- Guides a sliding drive carrier and holds the board it plugs into; 20 000 a year. It must earth the carrier.
- Datum: x from the carrier's middle, y back from the rack's front, z up from its underside.
- Carrier: 71.3 wide, z 3.7 to 20.6. Its rear must sink 0.4 freely. It stops on an edge at y 104, z 3.7 to 4.2, 26 wide. Its earthing fingers press on the walls at y 9.5, z 7.1 to 9.7 on the left and 11.2 to 13.8 on the right.
- Lever, right side: pushes back at y 1.7 and pulls forward at y 2.5, x 36 to 38, z 5.5 to 19.5; 59 N.
- Board: 70 × 17.5 × 2, front face y 119.1, lower edge z 2.2; M2.5 at x ±31, z 7 and 15; 59 N both ways.
- Base: top z 0.8; M3 from below, x ±14, y 30 and 112.
- Cover's tabs: x −49.8 and 36.8, y 26 and 98.3, from z 19.4 up; its underside z 24.6.
- Flap: 1 mm wire at y 5.2, z 23.1; spring leg presses up at x 30.6, y 15, z 23.7.
- Lock cam crosses the left wall at y 9.7 to 11.2, from z 10.2 up.

Everything that sets the carrier's position against the board belongs in one piece, so I stamp it from 0.8 mm galvanised DX51D in a progressive die. It stays unpainted, as the carrier earths on its walls.

The walls stand 71.7 mm apart, 0.2 mm clear a side. Embossed runners carry the carrier at z 3.7 in front and 3.3 behind, which gives the 0.4 mm of sink. Rails folded over its top start with flared mouths.

On the right the wall steps out 3.3 mm round the lever's claws and returns as the strike, 15.6 mm high. Pulled with 59 N at 2.75 mm from the pocket's wall, it sees 59 × 2.75 / 1.66 = 98 MPa; friction adds to that.

A lip 24 mm wide stops the carrier. The board screws to two folded tabs, and three lips, 0.2 mm off its faces, limit its bow. On the left, two arms reach out to the cover's tabs.

The model, in CadQuery:

```python
"""Cage. Guides, runners, stop and strike of the tray; it carries the flap and the backplane"""

from math import tan
import cadquery as cq

H = 25.4
T = 0.8  # sheet of cover, base and cage, and their inner bend radius
BEND = 2 * T
RELIEF = 1
CORNER_R = 0.4
COLLAR_H = 0.9
WINDOW_Y = (26, 98.3)
TAB_X = 43.3
TAB_W = 5
BAY_X = 6.5
BAY_W = 71.7
BAY_Z = 12.7
WALL_TOP = 24.5
CAM_SLOT, CAM_SLOT_Y = (14, 2.5), 10.6
CAM_W = 5
MID = 12.5
PAN_Z = 3.7
STRIKE_Y, STRIKE_H = 1.7, 15.6
CAGE_FRONT, POCKET_DEPTH, POCKET_Y, LUG_END, ARM_W, ARM_SET = 3.6, 3.3, 7.9, 12, 7, 7.5
RAIL_Z, RAIL_W, RAIL_GAP, RAIL_END = 21.8, 5, (86.3, 105), 116
FLARE_Y, FLARE_L = (24, 32), 9  # the left rail's mouth lies over the flap's tip, the right one behind the opening that the cover's tab is bent out of
SEAT_Y = (13, 17)
SEAT_Z = 24.1
SEAT_L = 7
FLOAT, RUNNER_X, RUNNER_W, RUNNER_R = 0.4, 25, 3, 1  # the tray's rear end can sink by FLOAT to find the receptacle
RUNNERS = ((21, 12, PAN_Z), (71.5, 71, PAN_Z - FLOAT))  # middle, length and top
STOP_Y, STOP_W, STOP_TOP, FLOOR_WINDOW = 104, 24, 4.7, (36, 68)
FLOOR_SCREWS = [(x, y) for x in (-14, 14) for y in (30, 112)]
FLAP_Y = 5.2
FLAP_Z = 23.1
FLAP_PIN_D = 1
BOARD_T = 2
BOARD_Y = 119.1
BOARD_TAB_X = 27.8
BOARD_TAB_Z = (3.5, 18.5)
BOARD_SCREWS = [(x, z) for x in (-31, 31) for z in (7, 15)]  # M2.5
BOARD_PLAY = 0.2  # before and behind the board, so that the thickest laminate drops in between the lips
FRONT_LIP, BACK_LIP = (BOARD_Y - BOARD_PLAY - T / 2, 3.9), (BOARD_Y + BOARD_T + BOARD_PLAY + T / 2, 6.5)  # middle and top
BOARD_LIPS = (((-15, -7), FRONT_LIP), ((-6, 16), BACK_LIP), ((17, 25), FRONT_LIP))


def span(x, y, z):
    """A box between two values on each axis."""
    size = [abs(b - a) for a, b in (x, y, z)]
    return cq.Workplane(origin=(min(x), min(y), min(z))).box(*size, centered=False)


def folded(plane, extent, *corners, t=T, r=T):
    """Bent sheet: its middle line runs through the corners, and it is extruded along the plane's normal."""
    points = [cq.Vector(*corner) for corner in corners]
    middle = [(points[0], (points[1] - points[0]).normalized())]  # ends of the straight legs, with their directions
    for before, corner, after in zip(points, points[1:], points[2:]):
        come, go = (corner - before).normalized(), (after - corner).normalized()
        setback = (r + t / 2) * tan(come.getAngle(go) / 2)
        middle += [(corner - come * setback, come), (corner + go * setback, go)]
    middle.append((points[-1], (points[-1] - points[-2]).normalized()))
    left = [(p.x - d.y * t / 2, p.y + d.x * t / 2) for p, d in middle]
    right = [(p.x + d.y * t / 2, p.y - d.x * t / 2) for p, d in middle]

    sheet = cq.Workplane(plane).workplane(offset=min(extent)).moveTo(*right[0])
    for side in (left, right[::-1]):
        sheet = sheet.lineTo(*side[0]).lineTo(*side[1])
        for bend, leg in zip(side[2::2], side[3::2]):
            sheet = sheet.tangentArcPoint(bend, relative=False).lineTo(*leg)
    return sheet.close().extrude(abs(extent[1] - extent[0]))


def emboss(length, h):
    """What an emboss adds to a sheet whose upper face is z = 0."""
    foot = cq.Sketch().rect(RUNNER_W + 2 * h, length + 2 * h).vertices().fillet(RUNNER_R + h)
    top = cq.Sketch().rect(RUNNER_W, length).vertices().fillet(RUNNER_R)
    return cq.Workplane().placeSketch(foot, top.moved(cq.Location(cq.Vector(0, 0, h)))).loft()


x, floor, end = BAY_W / 2 + T / 2, 1.5 * T, BOARD_Y - BOARD_PLAY - BEND
shoulder, arm, strike, stop = RAIL_Z - 1.5 * T, 0.15 - TAB_X - BAY_X, STRIKE_Y + T / 2, STOP_Y + T / 2

cage = folded("XZ", (-end, -CAGE_FRONT), (-x, shoulder), (-x, floor), (x, floor), (x, shoulder))
for y in WINDOW_Y:  # two arms and the right wall stand between the cover's four tabs
    arm_y = y - ARM_SET
    cage = cage.union(folded("XZ", (-arm_y - ARM_W / 2, -arm_y + ARM_W / 2), (-x, BAY_Z), (-x, RAIL_Z), (arm, RAIL_Z)))
    cage = cage.union(span((arm, arm + ARM_W), (arm_y, y + TAB_W / 2), (RAIL_Z - T / 2, RAIL_Z + T / 2)))
for side, mouth in zip((-1, 1), FLARE_Y):
    cage = cage.union(span((side * (x - T / 2), side * (x + T / 2)), (CAGE_FRONT, LUG_END), (BAY_Z, WALL_TOP)))
    knee, edge = mouth + FLARE_L, side * (x - RAIL_W)
    for start, finish in ((knee + 1.5, RAIL_GAP[0]), (RAIL_GAP[1], RAIL_END)):  # rails keep the tray down; their mouths flare up to the cover
        cage = cage.union(folded("XZ", (-start, -finish), (side * x, BAY_Z), (side * x, RAIL_Z), (edge, RAIL_Z)))
    cage = cage.union(
        folded("YZ", (edge, side * (x - 1.5 * T)), (mouth, WALL_TOP - T / 2), (knee, RAIL_Z), (knee + 3, RAIL_Z))
    )
    cage = cage.union(
        folded("XY", BOARD_TAB_Z, (side * x, end - 2), (side * x, BOARD_Y - T / 2), (side * BOARD_TAB_X, BOARD_Y - T / 2))
    )
cage = cage.union(span((x - T / 2, x + T / 2), (CAGE_FRONT, SEAT_Y[1]), (BAY_Z, SEAT_Z - 1.5 * T)))
cage = cage.union(folded("XZ", (-SEAT_Y[0], -SEAT_Y[1]), (x, BAY_Z), (x, SEAT_Z), (x - SEAT_L, SEAT_Z)))

# the right wall steps out round the claws and comes back as the strike
cage = cage.cut(
    span((x - T, x + T), (2, POCKET_Y + 2), (MID - STRIKE_H / 2 - RELIEF, MID + STRIKE_H / 2 + RELIEF))
)
cage = cage.union(
    folded("XY", (MID - STRIKE_H / 2, MID + STRIKE_H / 2),
           (x, LUG_END), (x, POCKET_Y), (x + POCKET_DEPTH, POCKET_Y), (x + POCKET_DEPTH, strike), (BAY_W / 2, strike))
)

window_end = STOP_Y + 3 * T
cage = cage.cut(
    span((-FLOOR_WINDOW[0] / 2, FLOOR_WINDOW[0] / 2), (window_end - FLOOR_WINDOW[1], window_end), (0, 2 * T))
    .edges("|Z").fillet(3)
)
cage = cage.union(folded("YZ", (-STOP_W / 2, STOP_W / 2), (stop + 4, floor), (stop, floor), (stop, STOP_TOP)))  # an upturned drive meets it before the receptacle
for width, (y, top) in BOARD_LIPS:  # back the board up against mating and pulling
    cage = cage.union(folded("YZ", width, (end - 2, floor), (y, floor), (y, top)))

# the lock's cam passes the left wall
slot_w, slot_z = CAM_SLOT[1] + 0.6, BAY_Z - CAM_W / 2 - 0.3
cage = cage.cut(
    span((-BAY_W, 0), (CAM_SLOT_Y - slot_w / 2, CAM_SLOT_Y + slot_w / 2), (slot_z, slot_z + H))
    .edges("|X").fillet(CORNER_R)
)
cage = cage.cut(
    cq.Workplane("YZ").moveTo(FLAP_Y, FLAP_Z).circle(FLAP_PIN_D / 2 + 0.05).extrude(BAY_W, both=True)
)

for y, length, top in RUNNERS:
    hump = emboss(length, top - 2 * T)
    for runner_x in (-RUNNER_X, RUNNER_X):
        cage = cage.union(hump.translate((runner_x, y, 2 * T)))
        cage = cage.cut(hump.translate((runner_x, y, T)))

# extruded collars, standing on the sheet
for plane, origin, screws, d in (
    ("XY", (0, 0, 2 * T), FLOOR_SCREWS, 3),
    ("XZ", (0, BOARD_Y - T, 0), BOARD_SCREWS, 2.5),
):
    collars = cq.Workplane(plane, origin=origin).pushPoints(screws).circle(d / 2 + T / 2).extrude(COLLAR_H)
    holes = cq.Workplane(plane, origin=origin).pushPoints(screws).circle(d / 2).extrude(2 * T, both=True)
    cage = cage.union(collars).cut(holes)

result = cage
```
